- Takes 300 N m from a bought reducer to a large gear, at five to one and up to 6 rpm; 450 N m for short times.
- Datum: the face of the reducer's hollow hub; distances run away from the reducer.
- Hub: 35 mm bore, 140 mm long, with a 10 mm keyway. A bolt and washer can be fitted at its far end.
- Large gear: module 4, 90 teeth, 20° pressure angle, at 216 mm centres. Its teeth lie from 6 to 55 mm.
- A flanged bearing for a 25 mm shaft, its inner ring from 84 to 118 mm, aligns itself.
- Tooth force: 8.9 kN at 300 N m.
- Under a hood, greased; the load reverses.
- Number needed: 40 a year.

Five to one against 90 teeth means 18 teeth, cut directly on the shaft. A separate pinion would need a second key. The teeth are 55 mm wide and overlap the gear by 3 mm at each end, so the axial setting is not critical.

The shank fills the hub but is 138 mm long, 2 mm short, so the end washer pulls on the hub and draws the 46 mm collar against it. Its M12 thread is in the shank's end. A 10 x 8 x 80 key carries 300 N m at about 80 MPa.

At the other end a 25 mm stub, 62 mm long, reaches through the bearing. With the reducer taken as one support at its middle, the stub carries 5.2 kN. At the teeth, 43 mm from the bearing's middle, that bends it to about 145 MPa. A sharp corner there would raise this at least two and a half times, to over 360 MPa, and to 540 at 450 N m; as the shaft turns, 42CrMo4 bears only about 350 for millions of turns. So the corner has a 3 mm radius, which keeps the stress to about 240 MPa. At 450 N m it is about 360, but a minute of that is only six turns. The bearing's ring begins 26 mm further out, so the radius is clear of it.

The material is 42CrMo4, turned and hobbed. The teeth are hardened, and shank and stub are ground afterwards.

CAD program (CadQuery, mm):

```python
"""Pinion shaft. The shank goes through the reducer's hollow hub, the stub through the flanged bearing.
z = 0 is the stub's end of the teeth, and z runs toward the reducer; the face of its hub, the brief's datum, is at z = 58."""

import math
import cadquery as cq

PITCH = {4: 0.7, 5: 0.8, 6: 1, 8: 1.25, 10: 1.5, 12: 1.75, 16: 2, 20: 2.5}  # ISO metric coarse
POINT = 0.5 / math.tan(math.radians(140 / 2))  # a carbide drill's point, per mm of diameter
MODULE = 4
PINION_TEETH = 18
PINION_W = 55
BACKLASH = 0.1
ROOT_FILLET = 0.6 * MODULE
PINION_KEY = (10, 8, 80, 5, 3.3)
HUB_BORE = 35
HUB_L = 140
PINION_COLLAR = 3
PINION_SHANK_D, PINION_SHANK_L = HUB_BORE - 0.03, HUB_L - 2
STUB_D, STUB_L = 25, 62  # runs in a flanged bearing, so that the 8.9 kN on the teeth does not overhang the reducer
STUB_FILLET = 3  # where the stub meets the teeth; a sharp corner there would not endure the turning bending


def turned(*profile):
    """Revolves a half section of (diameter, z) points about Z."""
    return cq.Workplane("XZ").polyline([(d / 2, z) for d, z in profile]).close().revolve(360, (0, 0), (0, 1))


def tap_drill(d):
    return round(d - PITCH[d] + 0.01, 1)


def tap_drill_depth(d, depth):
    return depth + 2 * PITCH[d]


def tapped(d, depth):
    """A blind tapped hole with its drill's point, down from the origin."""
    drill, drill_depth = tap_drill(d), tap_drill_depth(d, depth)
    return turned((0, 0), (d, 0), (d, -depth), (drill, -depth), (drill, -drill_depth), (0, -drill_depth - drill * POINT))


def involute_outline(teeth):
    """Spur teeth of 20 degrees, the first one centred on +x."""
    pitch_r, pressure = MODULE * teeth / 2, math.radians(20)
    base_r, tip_r, root_r = pitch_r * math.cos(pressure), pitch_r + MODULE, pitch_r - 1.25 * MODULE
    fillet_r = root_r + ROOT_FILLET  # where the hob's rounded tip leaves the flank
    spread = ROOT_FILLET * 0.7 / root_r
    flank_r = (2 * base_r + tip_r) / 3

    def half(r):
        roll = math.acos(base_r / max(r, base_r))
        return (math.pi * MODULE / 2 - BACKLASH) / (2 * pitch_r) + math.tan(pressure) - pressure - math.tan(roll) + roll

    def at(r, angle):
        return r * math.cos(angle), r * math.sin(angle)

    step = 2 * math.pi / teeth
    root = half(fillet_r) + spread
    outline = cq.Workplane("XY").moveTo(*at(root_r, -root))
    for k in range(teeth):
        mid = k * step
        outline = (
            outline.radiusArc(at(fillet_r, mid - half(fillet_r)), ROOT_FILLET)
            .lineTo(*at(base_r, mid - half(base_r)))
            .threePointArc(at(flank_r, mid - half(flank_r)), at(tip_r, mid - half(tip_r)))
            .threePointArc(at(tip_r, mid), at(tip_r, mid + half(tip_r)))
            .threePointArc(at(flank_r, mid + half(flank_r)), at(base_r, mid + half(base_r)))
            .lineTo(*at(fillet_r, mid + half(fillet_r)))
            .radiusArc(at(root_r, mid + root), ROOT_FILLET)
            .threePointArc(at(root_r, mid + step / 2), at(root_r, mid + step - root))
        )
    return outline.close()


def keyseat(key, shaft_d, z):
    """A closed keyway with round ends, in the +x side of a shaft along Z."""
    return cq.Workplane("YZ", origin=(shaft_d / 2 - key[3], 0, z)).slot2D(key[2], key[0], 90).extrude(key[1])


PINION_HUB_Z, STUB_FIT_D = PINION_W + PINION_COLLAR, STUB_D - 0.01
PINION_END, PINION_KEY_Z, PINION_TAP_DEPTH, PINION_COLLAR_D = PINION_HUB_Z + PINION_SHANK_L, PINION_HUB_Z + HUB_L / 2, 28, 46

shank = PINION_SHANK_D
result = (
    involute_outline(PINION_TEETH)
    .extrude(PINION_W)
    .union(turned((0, PINION_W), (PINION_COLLAR_D, PINION_W), (PINION_COLLAR_D, PINION_HUB_Z), (shank, PINION_HUB_Z), (shank, PINION_END - 1), (shank - 2, PINION_END), (0, PINION_END)))
    .union(turned((0, -STUB_L), (STUB_FIT_D - 2, -STUB_L), (STUB_FIT_D, 1 - STUB_L), (STUB_FIT_D, 0), (0, 0)))
    .edges(cq.selectors.NearestToPointSelector((0, 0, 0)))
    .fillet(STUB_FILLET)
    .cut(keyseat(PINION_KEY, HUB_BORE, PINION_KEY_Z))
    .cut(tapped(12, PINION_TAP_DEPTH).translate((0, 0, PINION_END)))
)
```
